A 4.2 kg battery pack, 150 × 200 × 90 mm, lies flat between a steel tray and a steel cover whose faces are 94 mm apart, in a robot that rolls over door sills. One pad below and one above must centre it in that height and keep it from rattling under shocks of 3 g, which is 124 N; the tray is flat over 146 × 196 mm between its upturned ends, and the cover is flat over 148 × 214 mm. With two per robot, 6,000 are needed a year, and the lower one must stay on the tray when the pack is lifted out.

Each pad has 2 mm of height to fill, and it must still press when sheet and pack vary. I cut it from self-adhesive foam 3 mm thick, so that it is squeezed by a third. The adhesive keeps it on its plate when the battery is changed.

The pad measures 110 × 160 mm, with corners of radius 8. That leaves 20 mm to the pack's edge all round, so it keeps clear of the tray's bends and can be placed by hand without a jig. Its area of about 17,500 mm² spreads the 124 N shock to 7 kPa. A foam grade that presses harder than that at a third of squeeze keeps the pack from lifting off.

A steel-rule die cuts the outline in one stroke. The same pad serves above and below.

CAD program (CadQuery, mm):

```python
"""Battery pad."""

import cadquery as cq

BATTERY = (150, 200, 90)
PAD_T = 3

foam = (
    cq.Workplane("XY")
    .box(BATTERY[0] - 40, BATTERY[1] - 40, PAD_T, centered=(True, True, False))
    .edges("|Z")
    .fillet(8)
)

result = foam
```
